A robot's shoulder has an open tray on each side, and both have to be closed against coolant to IP67, on a flat face made of an R57 lobe at the datum and an R51 lobe 95 mm below it, joined by hollow R30 waists centred 55 mm down and 72.5 mm to either side. M4 threads, 9 mm deep, lie at (down, across) -51.5, 0; 8, ±51; 87, ±45; and 140.5, 0 mm, and a 0.5 mm squeezed gasket, 4 mm wide, follows the edge. Behind one cover a pulley, 77 mm across with its belt, stands 14 mm proud at the datum, and one 53 mm across stands 15.1 mm proud at 102.9 mm down, adjustable by ±1.5 mm; the belt between them, 50 mm across at the lower one, stands 13.5 mm proud; an M5 leak-test port is wanted at the datum, and 4,000 covers are needed a year.

The face is symmetrical about its long axis, so one cover fits left and right and one die serves all 4,000. It is cast in A380, faced on the rim, drilled, tapped and painted.

The rim follows the face and is 4.5 mm wide under the gasket. From there the shell domes to 20.5 mm, with a 2.5 mm wall at the crown. The belt sets this height: halfway down, where the waists draw in, about 1.5 mm remains from its edge to the shell, or 1.2 mm if it runs 0.5 mm further out, against the lower pulley's flange. At that pulley's outer edge, with the belt adjusted fully outward, about 2.3 mm remains.

The test port needs more thread than a 2.5 mm wall gives. A 10 mm boss inside brings it to 5 mm, or six turns of M5, and a shallow round recess outside seats the plug's sealing ring. The boss ends 1 mm above the level of the upper pulley's face. Six wells, 8.2 mm wide at the bottom and drafted 2°, sink the screw heads.

The part in FreeCAD (millimetres):

```python
"""Shoulder cover, lying on its rim: x runs down the shoulder from the datum, z outward from the rim, which the gasket holds 0.5 off the tray's face."""

import math
import FreeCAD as App
import Part
from FreeCAD import Vector

CLEARANCE = {2.5: 2.9, 3: 3.4, 4: 4.5, 5: 5.5, 6: 6.6, 8: 9}
DOME = [(0, 0), (0.06, 0.27), (0.19, 0.53), (0.37, 0.74), (0.58, 0.89), (0.8, 0.97), (1, 1)]
DOME_WALL = [(4.5, 0), (4.1, 0.5), (3.3, 1.3), (2.2, 2), (1.2, 2.4), (0.6, 2.5), (0.3, 2.5)]  # inward and down at each row
SCREW_WELL, WELL_BOSS = 8.2, 12.4
SHOULDER_COVER = dict(high=20.5, seat=8)  # seat: under the screw heads
SHOULDER = [(0, 0, 57), (55, -72.5, -30), (95, 0, 51), (55, 72.5, -30)]
SHOULDER_CROWN = [(0, 0, 40), (46, -34, -8), (102, 0, 25), (46, 34, -8)]
SHOULDER_SCREWS = [(-51.5, 0), (8, -51), (8, 51), (87, -45), (87, 45), (140.5, 0)]


def polar(radius, angle):
    return Vector(radius * math.cos(math.radians(angle)), radius * math.sin(math.radians(angle)), 0)


def rise(length, angle):
    return length * math.tan(math.radians(angle))


def tangents(circles, grow=0):
    """For each circle of an anticlockwise outline: centre, radius, and the angles of the normals where the outline meets and leaves it."""
    leave = [math.degrees(math.atan2(b[1] - a[1], b[0] - a[0]) - math.acos((a[2] - b[2]) / math.dist(a[:2], b[:2]))) for a, b in zip(circles, circles[1:] + circles[:1])]
    arcs = []
    for (x, y, r), first, last in zip(circles, leave[-1:] + leave, leave):
        turn = (last - first) % 360 if r > 0 else -((first - last) % 360)
        arcs.append((Vector(x, y, 0), r + grow, first, first + turn))
    return arcs


def outline(circles, z, grow=0):
    """The wire round a chain of circles and their tangents at height z, grown all round."""
    up = Vector(0, 0, z)
    arcs = [[centre + polar(r, a) + up for a in (first, (first + last) / 2, last)] for centre, r, first, last in tangents(circles, grow)]
    edges = []
    for arc, after in zip(arcs, arcs[1:] + arcs[:1]):
        edges.append(Part.Arc(*arc).toShape())
        edges.append(Part.LineSegment(arc[2], after[0]).toShape())
    return Part.Wire(edges)


def blend(first, second, share):
    return tuple(a + (b - a) * share for a, b in zip(first, second))


def drilled(d, depth, x, y, z):
    """A plain hole or a through thread, from z down."""
    return Part.makeCylinder(d / 2, depth + 0.01, Vector(x, y, z - depth))


def boss(d, depth, angle, x, y, z):
    """A drafted round boss that has its diameter at z and grows toward its root above."""
    return Part.makeCone(d / 2, d / 2 + rise(depth, angle), depth, Vector(x, y, z))


def dome(rim, crown, high, inside=False):
    """A cover's outside, or the room under it."""
    sections = []
    for (share, up), (inward, down) in zip(DOME, DOME_WALL if inside else [(0, 0)] * len(DOME)):
        circles = [blend(a, b, share) for a, b in zip(rim, crown)]
        sections.append(outline(circles, high * up - down, -inward))
    return Part.makeLoft(sections, True, False, False, 8)


PLUG_BOSS = dict(d=10, long=6, recess=11, deep=1)


def screw_wells(screws, seat):
    well = Part.makeCone(SCREW_WELL / 2, SCREW_WELL / 2 + rise(40, 2), 40)
    well = well.makeFillet(0.5, [e for e in well.Edges if e.BoundBox.ZMax < 0.01])
    return [well.translated(Vector(x, y, seat)) for x, y in screws]


def dome_outer():
    outer = dome(SHOULDER, SHOULDER_CROWN, SHOULDER_COVER["high"])
    outer = outer.cut(screw_wells(SHOULDER_SCREWS, SHOULDER_COVER["seat"]))
    return outer.cut(boss(PLUG_BOSS["recess"], 2, 20, 0, 0, SHOULDER_COVER["high"] - PLUG_BOSS["deep"]))


def dome_room():
    room = dome(SHOULDER, SHOULDER_CROWN, SHOULDER_COVER["high"], inside=True)
    room = room.cut([boss(WELL_BOSS, 40, 2, x, y, 0) for x, y in SHOULDER_SCREWS])
    return room.cut(boss(PLUG_BOSS["d"], PLUG_BOSS["long"], 5, 0, 0, SHOULDER_COVER["high"] - PLUG_BOSS["long"]))


def make_shoulder_cover():
    cover = dome_outer().cut(dome_room())
    holes = [drilled(CLEARANCE[4], SHOULDER_COVER["seat"], x, y, SHOULDER_COVER["seat"]) for x, y in SHOULDER_SCREWS]
    holes.append(drilled(5, PLUG_BOSS["long"], 0, 0, SHOULDER_COVER["high"]))
    return cover.cut(holes)


result = make_shoulder_cover()
Part.show(result)
```
